More sample has to be drawn into a rotary evaporator while it stays under vacuum, through a hand-turned valve plug at the top of its glass condenser. The plug fits a ground 19/38 socket, 18.8 mm wide at the mouth and tapering 1:10 over 38 mm; an inlet of 3 mm bore enters the socket from below, 17 mm inside the mouth, and a PTFE tube of 6 mm outside and 4 mm bore must hang from the plug's inner end and come out through the socket with it. It sees full vacuum inside, acetone, ethanol and autoclaving at 121 °C, should turn with about 0.1 N m when greased, and is made in a run of 1,000 a year.

The plug is hollow, so it is both the valve and the way in for the liquid. It is borosilicate, like the socket, so both expand alike and stand solvents and autoclave. The blank is formed on the glass lathe, then the cone is ground and the port drilled.

The 3 mm port sits 17 mm inside the socket's mouth. Turned to the inlet, it lets liquid into the hollow and on into the tube. Turned 130 degrees away, plain ground glass covers the inlet. Vacuum pulls the plug in with π/4 x 18.8² x 0.1 = 28 N and keeps it seated.

The cone runs 3 mm past the mouth. At a taper of 1:10, an error of 0.1 mm in diameter moves the seat by 1 mm, and this length absorbs it.

The inner end is 10 mm across, so it passes the socket's 15 mm narrow end. Its 5.9 mm bore grips the 6 mm tube over 12 mm. This grip alone can't be trusted through the autoclave: at 121 °C the PTFE swells by 6 x 0.00013 x 100 = 0.08 mm in the rigid glass, takes a set and can hang loose once cold. So the bore has a waist of 5.5 mm, rolled in over a pin on the lathe, and the tube is pushed 5 mm past it. Shrunk to 5.9 - 0.08 = 5.82 mm, the tube's end is still 0.32 mm too wide to slip back through, so the tube stays in for autoclaving. Two wings, 28 mm across and in line with the port, need about 5 N each to turn.

CAD program (OpenSCAD, mm):

```openscad
// Feed cock, drawn shut. The socket's mouth is at z = -474 and z runs into the socket; the inlet lies toward +x.

$fn = 96;

COCK_Z = -474;  // NS 19/38, taper 1:10
COCK_R = 9.4;
COCK_L = 38;
COCK_PORT_Z = -457;
COCK_TURN = 130;
FEED_D = 6;

end = COCK_Z + COCK_L;

function xy(p) = [p[0], p[1]];
function unit(v) = v / norm(v);

// Profile points on a sphere about z, between two angles from +z.
function arc(r, z, start, end) =
    let (n = ceil($fn * abs(end - start) / 360))
    [for (i = [0:n]) let (t = start + (end - start) * i / n) [r * sin(t), z + r * cos(t)]];

// The arc of radius r that rounds corner p between its neighbours.
function fillet(before, p, after, r) =
    let (
        a = unit(before - p),
        b = unit(after - p),
        half = acos(a * b) / 2,
        centre = p + unit(a + b) * r / sin(half),
        u = p + a * r / tan(half) - centre,
        v = p + b * r / tan(half) - centre,
        start = atan2(u[1], u[0]),
        sweep = atan2(cross(u, v), u * v),
        n = ceil($fn * abs(sweep) / 360)
    )
    [for (i = [0:n]) let (t = start + sweep * i / n) centre + r * [cos(t), sin(t)]];

// A closed outline. [u, v] is a corner, [u, v, R] a rounded corner.
function section(points) =
    let (n = len(points))
    [for (i = [0:n - 1])
        let (p = points[i])
        each len(p) == 3
            ? fillet(xy(points[(i + n - 1) % n]), xy(p), xy(points[(i + 1) % n]), p[2])
            : [p]];

// A place at radius r whose z axis points outward.
module radial(angle, r, z) {
    rotate([0, 0, angle]) translate([r, 0, z]) rotate([0, 90, 0]) children();
}

// An (r, z) outline revolved about z.
module turned(points) {
    rotate_extrude() polygon(section(points));
}

module cock_outer() {
    turned([
        each arc(7, COCK_Z - 19, 180, 45),
        [5, COCK_Z - 9, 3],
        [COCK_R + 0.15, COCK_Z - 3],
        [COCK_R - COCK_L / 20, end],
        [5, end + 4],
        [5, end + 18],
        [0, end + 18]
    ]);
}

module cock_inner() {
    turned([
        [0, COCK_Z - 2],
        [7, COCK_Z - 2, 4],
        [5.3, end - 1],
        [2, end + 2],
        [2, end + 3],
        [FEED_D / 2 - 0.05, end + 3],  // grips the feed tube over 12
        [FEED_D / 2 - 0.05, end + 9],
        [FEED_D / 2 - 0.25, end + 10],  // waist that holds the tube when its grip has slackened
        [FEED_D / 2 - 0.25, end + 12],
        [FEED_D / 2 - 0.05, end + 13],
        [FEED_D / 2 - 0.05, end + 16],
        [FEED_D / 2 + 0.6, end + 19],
        [0, end + 19]
    ]);
}

module wing() {
    turned([[0, 3], [3.5, 3], [3.5, 7], each arc(4.5, 9.5, 115, 0)]);
}

difference() {
    union() {
        cock_outer();
        for (a = [COCK_TURN, COCK_TURN + 180])
            radial(a, 0, COCK_Z - 19) wing();
    }
    cock_inner();
    radial(COCK_TURN, COCK_R, COCK_PORT_Z)
        translate([0, 0, -5]) cylinder(r = 1.5, h = 5);
}
```
